Where a valve plugs into its base, dust and splashes must be kept off the contacts. Close by, spent pilot air passes from valve to base at nearly no pressure, and it must not reach the contacts either. One seal should do both, and it must stay on the base when the valve is lifted off.

Measure y from the base's front face and x from its centreline. The flat deck ends at y 166. It has a contact window 13 wide from y 148.6 to 155.6, and an air hole of 2.5 at y 160.

The valve's underside lies 0.8 mm above the deck, 24.5 wide, and ends at y 163.5. It has a slot 11 wide from y 127.5 to 157.2 and an air hole of 2.7 at y 160. Neighbouring valves stand at a pitch of 25. The valve's screws are well forward, so the seal must yield easily. Quantity: 70,000 yearly.

With almost no pressure to hold and little clamping force at this end, soft closed-cell foam is enough. A 1.3 mm sheet is squeezed to 0.8. It is self-adhesive, so it stays on the base, and it is cut on a steel-rule die.

The piece measures 20 x 41 mm, from y 123.5 to 164.5. Its window is 13 wide and runs from y 127 to 155.5, so it frames the base's contact window and nearly the whole slot above. The frame is 3.5 wide at the sides and front, which the die can cut cleanly and which does not tear when the backing is peeled.

The air hole has its own 2.5 mm opening. Between it and the window 3.2 mm of foam is left. The valve's underside presses on about 1.4 mm of that, between the slot's end and its own air hole. This narrow strip keeps the spent air from the contacts.

CAD program (FreeCAD, mm):

```python
"""Plug seal. Self-adhesive foam on the base, round its window and the slot in the valve's underside; it keeps the pilots' exhaust apart from them."""

import FreeCAD as App
import Part
from FreeCAD import Vector

FOAM = 1.3
PE_Y = 160
PE_D = 2.5
PLUG_Y = 152.15
VALVE_Y = 75
BODY_L = 75
REAR_L = 15


def inset(points, by):
    """A rectangle with its edges moved inward."""
    (a, b), (c, d) = points
    return [(a + by, b + by), (c - by, d - by)]


def prism(points, depth, r):
    """A rectangle with rounded corners, drawn out upward from z = 0."""
    (a, b), (c, d) = points
    box = Part.makeBox(c - a, d - b, depth, Vector(a, b, 0))
    upright = [e for e in box.Edges if e.BoundBox.ZLength > depth / 2]
    return box.makeFillet(r, upright)


def flat(outline, thickness, windows=(), holes=(), r=1.5):
    """A flat piece on z = 0, with windows and holes (x, y, diameter)."""
    piece = prism(outline, thickness, r)
    for window in windows:
        piece = piece.cut(prism(window, thickness, r))
    for x, y, d in holes:
        piece = piece.cut(Part.makeCylinder(d / 2, thickness, Vector(x, y, 0)))
    return piece


PLUG_FRAME = [(-6.5, VALVE_Y + BODY_L / 2 + REAR_L - 0.5), (6.5, PLUG_Y + 3.4)]
PLUG_SEAL = [inset(PLUG_FRAME, -3.5)[0], (10, PE_Y + 4.5)], [PLUG_FRAME], [(0, PE_Y, PE_D)]

result = flat(PLUG_SEAL[0], FOAM, *PLUG_SEAL[1:])
Part.show(result)
```
